- Insulating base that holds the 400 V, 63 A contacts of a plug-in tap-off box; 10,000 a year.
- Datum: outlet centre on the floor's inner face; y toward the lid hinge, z up, mm.
- Floor: window 122.6 x 55; M4 fixings at x ±76, y −22 and 26.
- Outlet: slots 5.2 x 24 at x ±39, y 9.3. A shutter leaves only y −2.7 to 4.6 open. It must be pushed 16 toward +y before the earth contact's tips, z −33.5, arrive.
- Copper links, 3 x 18, 37 high: five at y −18, pitch 26; three at y 10, x 0, 26, 52.
- Lid plunger: 16.4 square, at x −27, y −43.5; shoulder at z 52.5, to stop 25 higher.
- Hook springs, 10 mm, 17 N, start at x ±56, y −44, z 40.5. Cable cores from entries at x ±71.5 pass underneath.
- Hook levers, at y −44, turn about x ±93, z 5.5, and must stop 20° inward. Their catches are screwed on at x ±46.5, y −44, z 49.5, and the contacts' cover at x ±74.5, y −4, z 39.5, all with 2.9 mm tapping screws.

The contacts and the blades that open the shutter have to line up with one outlet, so one moulding carries them. It also guides the lid plunger and seats the hook springs, which saves brackets for them. Flame-retardant, glass-filled polyamide insulates and stays stiff near warm copper.

Two guide blades go ahead of the contacts. Their points are 1 mm wide and enter a 7.3 mm opening, so they find it from 3 mm either way. Ramps 20 mm high then push the shutter aside. They end at z −34, 0.5 mm beyond the earth tips, so the way is open when those arrive.

A shroud lines the floor's window with 0.6 mm of play. Above the plate, each pole has two cells with walls from 1.8 mm up, parting neighbouring links over their full height.

The plunger runs in a square tower whose roof, at z 77.5, stops it after 25 mm. The hook springs sit on arches, because solid seats would block the cable cores from the front entries.

Walls taper by 0.6° to leave the mould.

The model, in build123d:

```python
"""Contact carrier."""

import math
from build123d import *

DRAFT = 0.6
ROOT_R = 0.6  # at the roots of ribs and bosses
SHUT_OFF = 3.0  # where the halves of a mould close on each other
M4_CLEAR = 4.5
TAPPING_PILOT = 2.4
TAPPING_DEPTH = 9
HOUSING_H = 59
TRAY_T = 1
BAR_Z = TRAY_T + HOUSING_H / 2
PITCH = 26
POLES = [k * PITCH for k in (-2, -1, 0, 1, 2)]  # PE, N, L1, L2, L3
PHASES = POLES[2:]
BETWEEN = [x + PITCH / 2 for x in POLES[:-1]]
BAR_H = 30
SLOT_PLAY = 0.2
OUTLET_FIRST = 235
WELL = (122.6, 55)
OUTLET_T = 2
OUTLET_R = 0.5
OUTLET_WINDOW_R = 3
OUTLET_Z = BAR_H / 2 + SLOT_PLAY
TRACK_Z, TRACK_H = OUTLET_Z + OUTLET_T, 5
LEDGE_Z = TRACK_Z + TRACK_H
PORT = 14
PORT_Y = -18
GUIDE_X, GUIDE_Y, GUIDE_SLOT, GUIDE_PLAY = BETWEEN[-1], 9.3, (5.2, 24), 0.7
SHUTTER_OPEN = 16
BOX_Y = 269
BOX_W = 202
BOX_T = 1.5
FOOT_H = 1.5
BOX_Z = BAR_Z + HOUSING_H / 2 + FOOT_H
PLUG_Y = OUTLET_FIRST - BOX_Y
SHAFT_X = 93
SHAFT_Z = 7
HOOK_Y = (-78, 104)
HOOK_OPEN = 20
LEVER_WAIST = 3
HOOK_SPRING_Z = 35
HOOK_SPRING_D = 10
HOOK_SPRING_L = 34
HOOK_SPRING_X, SEAT_L, SEAT_CHEEK = SHAFT_X - LEVER_WAIST, HOOK_SPRING_D + 6, 4.5
ARCH_X, ARCH_L, ARCH_T, WAY_X, WAY_TOP, WAY_R = (79.5, 82.4), 28, 2, 80.2, 31, 4
CATCH_Z = 44
CATCH_SCREW_X = 46.5
CATCH_CHEEK = 3
PLUNGER_X = -27
PLUNGER_Y = -77.5
PLUNGER_TRAVEL = 25
PLUNGER_W = 16.4
PLUNGER_BODY = 16
PLUNGER_STEM = 8
PLUNGER_PLAY = 0.2
PLUNGER_GUIDE_TOP = 81
LID_SPRING_L = 36.5
CARRIER_W, CARRIER_Y, CARRIER_T = 168, (-62, 33), 2.5
CARRIER_STUDS = [(x, y) for x in (-76, 76) for y in (-22, 26)]
SHROUD_H, SHROUD_PLAY, WALL = 7.5, 0.6, 1.8
LOAD_Y, RAMP_LEAD, RAMP_H, GUIDE_TIP, GUIDE_LEAD = PORT_Y + 28, 5.5, 20, 1, 5
LINK_W = 18
LINK_H = 37
LINK_T = 3
TAIL_H = 8
CRATE, CRATE_Y = (5 * PITCH + WALL, LOAD_Y - PORT_Y + LINK_W + 1.2 + 2 * WALL), (PORT_Y + LOAD_Y) / 2
CELL = (PITCH - WALL, (CRATE[1] - 3 * WALL) / 2)
CELLS = [(x, CRATE_Y + s * (CELL[1] + WALL) / 2) for x in POLES for s in (-1, 1)]
LINK_RIB_H = 8
FINGER_W = 12
PLUG_REACH = 25
EARTH_LEAD = 6
COVER_BOSS_X = 74.5
COVER_BOSS_D = 7
COVER_BOSS_SOLID = 11
CARRIER_RIB = 2.4
CARRIER_CORE = 4.4


def flat(z, up=1):
    return Plane(origin=(0, 0, z), x_dir=(1, 0, 0), z_dir=(0, 0, up))


def across(y):
    """The x-z plane at y; it extrudes toward -y."""
    return Plane.XZ.offset(-y)


def grown(size, by):
    return (size[0] + 2 * by, size[1] + 2 * by)


def lean(height, draft=DRAFT):
    return height * math.tan(math.radians(draft))


def both_sides(x, y=0):
    return [(-x, y), (x, y)]


def prisms(size, places, z0, z1, draft=0, r=0, mode=Mode.ADD):
    """A boss or pocket at each place, round or rectangular, that narrows from z0 to z1."""
    up = 1 if z1 > z0 else -1
    with BuildSketch(flat(z0, up)) as plan:
        with Locations(*[(x, up * y) for x, y in places]):
            if not isinstance(size, tuple):
                Circle(size / 2)
            elif r:
                RectangleRounded(*size, r)
            else:
                Rectangle(*size)
    extrude(plan.sketch, abs(z1 - z0), taper=draft, mode=mode)


def outline(plane, points):
    """A flat outline; a third number rounds that corner."""
    if sum(a[0] * b[1] - b[0] * a[1] for a, b in zip(points, [*points[1:], points[0]])) < 0:
        points = points[::-1]
    with BuildSketch(plane) as blank:
        Polygon(*[p[:2] for p in points], align=None)
        for p in points:
            if len(p) == 3:
                fillet(blank.vertices().sort_by_distance((p[0], p[1], 0))[0], p[2])
    return blank.sketch


def mirrored(half):
    return [(-p[0], *p[1:]) for p in reversed(half)] + list(half)


def creases(builder, inside=True):
    """The sharp inside or outside edges of what is built so far."""
    meeting = {}
    for face in builder.faces():
        for edge in face.edges():
            meeting.setdefault(edge, []).append(face.normal_at(edge @ 0.5))
    return ShapeList(edge for edge, normals in meeting.items() if normals[0].cross(normals[-1]).dot(edge % 0.5) * (-1 if inside else 1) > 0.3)


MIDDLE = [(0, 0)]
PORTS = [(x, PORT_Y) for x in POLES]
PLUNGER_AT, PLUNGER_ROOF = [(PLUNGER_X, PLUNGER_Y - PLUG_Y)], LID_SPRING_L + PLUNGER_BODY + PLUNGER_TRAVEL
PLUNGER_BORE = grown((PLUNGER_W, PLUNGER_W), PLUNGER_PLAY + lean(PLUNGER_ROOF - PLUNGER_BODY))


def cable_ways(mode):
    """The room under each arch and under each of the cover's bosses; the plate is open below them."""
    t, top, edge, seat, crate = CARRIER_T, WAY_TOP - BOX_T, CARRIER_W / 2 + WALL, HOOK_SPRING_X - HOOK_SPRING_L + ROOT_R, CRATE[0] / 2 - lean(LINK_H)
    arch = [(seat - lean(top, SHUT_OFF), 0), (edge + t, 0), (edge, t + ROOT_R), (WAY_X, t + ROOT_R), (WAY_X - lean(top), top, WAY_R), (seat, top)]
    boss = [(crate, 0), (edge + t, 0), (edge, top), (crate + lean(top), top)]
    for section, y, length in ((arch, HOOK_Y[0] - PLUG_Y, SEAT_L), (boss, CRATE_Y, COVER_BOSS_D + 1)):
        ends = mirrored([(length / 2 + lean(top, SHUT_OFF), 0), (length / 2, top)])
        wedge = Solid.extrude(outline(Plane.YZ.offset(-BOX_W).shift_origin((-BOX_W, y, 0)), ends).face(), (2 * BOX_W, 0, 0))
        for s in (-1, 1):
            tunnel = Solid.extrude(outline(across(y - length), [(s * x, *rest) for x, *rest in section]).face(), (0, 2 * length, 0))
            add(tunnel & wedge, mode=mode)


t, top, hook_y = CARRIER_T, CARRIER_T + LINK_H, HOOK_Y[0] - PLUG_Y
shutter_z = BAR_Z + LEDGE_Z - BOX_Z - BOX_T
ramp_top = t - PLUG_REACH - EARTH_LEAD - RAMP_LEAD
tip, point = ramp_top - RAMP_H, GUIDE_Y - (SHUTTER_OPEN + GUIDE_PLAY) / 2
blade = grown((GUIDE_SLOT[0] - 1.2, GUIDE_SLOT[1] - 2 * GUIDE_PLAY), lean(-shutter_z))
seat_x, spring_z, swing = HOOK_SPRING_X - HOOK_SPRING_L, SHAFT_Z + HOOK_SPRING_Z - BOX_T, math.radians(HOOK_OPEN)
arch_top, catch_z, catch_screws = WAY_TOP + ARCH_T - BOX_T, SHAFT_Z + CATCH_Z - BOX_T, both_sides(CATCH_SCREW_X, hook_y)
stop_x = SHAFT_X - LEVER_WAIST / math.cos(swing) - lean(WAY_TOP + ARCH_T - SHAFT_Z, HOOK_OPEN)
seat_top, seat_end = catch_z + CATCH_CHEEK, seat_x + SEAT_CHEEK
links, bosses = PORTS + [(x, LOAD_Y) for x in PHASES], both_sides(COVER_BOSS_X, CRATE_Y)
with BuildPart() as carrier:
    # The shroud lines the window in the floor and enters the outlet.
    prisms(grown(WELL, -SHROUD_PLAY), MIDDLE, 0, -SHROUD_H, DRAFT, OUTLET_WINDOW_R)
    prisms(grown(WELL, -SHROUD_PLAY - WALL), MIDDLE, -SHROUD_H, 0, DRAFT, OUTLET_WINDOW_R - WALL, Mode.SUBTRACT)
    prisms((CARRIER_W, CARRIER_Y[1] - CARRIER_Y[0]), [(0, sum(CARRIER_Y) / 2)], 0, t, r=4)
    # The points of the guide blades find the outlet from 3 either way; their ramps open the shutter before the earth fingers reach it.
    prisms(blade, both_sides(GUIDE_X, GUIDE_Y), 0, tip, DRAFT)
    for s, height in ((1, RAMP_H), (-1, GUIDE_LEAD)):
        edge = GUIDE_Y + s * blade[1] / 2
        extrude(outline(Plane.YZ, [(edge, tip + height), (point + s * GUIDE_TIP / 2, tip), (edge, tip)]), CARRIER_W, both=True, mode=Mode.SUBTRACT)
    # Two cells a pole, and a slotted block at both ends of each link
    prisms(grown(CRATE, lean(LINK_H)), [(0, CRATE_Y)], t, top, DRAFT, WALL + ROOT_R)
    prisms(CELL, CELLS, top, t, DRAFT, mode=Mode.SUBTRACT)
    for row in (PORT_Y, LOAD_Y):
        middle = CRATE_Y + math.copysign(CELL[1] + WALL, row - CRATE_Y) / 2
        prisms((LINK_T + 2 * WALL, CELL[1] + WALL / 2), [(x, middle) for x, y in links if y == row], t, t + LINK_RIB_H, DRAFT)
    prisms((PORT, FINGER_W + 1.6), links, t + LINK_RIB_H, t, DRAFT, mode=Mode.SUBTRACT)
    # Bosses for the cover's screws
    prisms(COVER_BOSS_D + 2 * lean(LINK_H), bosses, t, top, DRAFT)
    prisms((COVER_BOSS_X - CRATE[0] / 2, CARRIER_RIB), both_sides((COVER_BOSS_X + CRATE[0] / 2) / 2 - 1, CRATE_Y), t, top, DRAFT)
    # Seats of the hook springs, bosses for the catches, a strut between them, and the guide of the lid plunger
    prisms((seat_end - seat_x + 3, SEAT_L), both_sides((seat_end + seat_x - 3) / 2, hook_y), t, seat_top, DRAFT, 1)
    prisms(COVER_BOSS_D + 2 * lean(catch_z), catch_screws, t, catch_z, DRAFT)
    prisms((2 * seat_x - WALL, CARRIER_RIB), [(0, hook_y)], t, catch_z, DRAFT)
    prisms(grown(PLUNGER_BORE, WALL), PLUNGER_AT, t, PLUNGER_GUIDE_TOP - BOX_T, DRAFT, WALL + 1)
    # A wall and a roof make an arch of each seat.
    prisms((ARCH_X[1] - ARCH_X[0], ARCH_L), both_sides(sum(ARCH_X) / 2, hook_y), t, arch_top, DRAFT, 1.2)
    fillet(creases(carrier), ROOT_R)
    prisms((WAY_X - seat_x, SEAT_L), both_sides((WAY_X + seat_x) / 2, hook_y), t, arch_top, DRAFT)
    prisms(PLUNGER_BORE, PLUNGER_AT, 0, PLUNGER_ROOF, DRAFT, 1.4, Mode.SUBTRACT)
    prisms((PLUNGER_STEM, PLUNGER_STEM), PLUNGER_AT, PLUNGER_ROOF, PLUNGER_GUIDE_TOP, r=ROOT_R, mode=Mode.SUBTRACT)
    prisms((HOOK_SPRING_D, HOOK_SPRING_D + 1), both_sides(seat_x + HOOK_SPRING_D / 2 - lean(seat_top - spring_z), hook_y), seat_top, arch_top, DRAFT, ROOT_R, Mode.SUBTRACT)
    prisms((HOOK_SPRING_D, HOOK_SPRING_D + 1), both_sides(seat_x, hook_y), seat_top, catch_z, DRAFT, mode=Mode.SUBTRACT)
    cable_ways(Mode.SUBTRACT)
    # A rib on each arch carries the spring, and a notch in its shoulder stops the lever.
    prisms((SEAT_CHEEK, CARRIER_RIB), both_sides((seat_end + seat_x) / 2 - 0.5, hook_y), arch_top, spring_z - HOOK_SPRING_D / 2 - 0.5, DRAFT)
    for s in (-1, 1):
        face = [(stop_x, arch_top), (stop_x + lean(2 * WAY_R, HOOK_OPEN), arch_top - 2 * WAY_R), (SHAFT_X, arch_top)]
        extrude(outline(across(hook_y), [(s * x, z) for x, z in face]), CARRIER_RIB, both=True, mode=Mode.SUBTRACT)
    prisms((LINK_T + 0.4, LINK_W + 0.4), links, t + LINK_RIB_H + ROOT_R, t, DRAFT, OUTLET_R, Mode.SUBTRACT)
    prisms((WALL + 0.2, LOAD_Y - PORT_Y - LINK_W - WALL - 1), [(x, y + math.copysign(LINK_W / 2, CRATE_Y - y)) for x, y in links],
           t + LINK_RIB_H + ROOT_R, t, DRAFT, mode=Mode.SUBTRACT)
    notches = [(x, CRATE_Y + s * (CRATE[1] - WALL) / 2) for x in POLES for s in (-1, 1)] + [(x, CRATE_Y) for x in POLES[:2]]
    prisms((LINK_T + 0.4, 2 * WALL), notches, top, top - TAIL_H - 0.2, DRAFT, mode=Mode.SUBTRACT)
    prisms((PORT, FINGER_W + 1), PORTS, -ROOT_R, t + ROOT_R, r=ROOT_R, mode=Mode.SUBTRACT)
    prisms(M4_CLEAR, CARRIER_STUDS, 0, t, mode=Mode.SUBTRACT)
    for places, height in ((bosses, top), (catch_screws, catch_z)):
        prisms(TAPPING_PILOT, places, height, height - TAPPING_DEPTH, mode=Mode.SUBTRACT)
    prisms(CARRIER_CORE, catch_screws, 0, catch_z - COVER_BOSS_SOLID, DRAFT, mode=Mode.SUBTRACT)

result = carrier.part
```
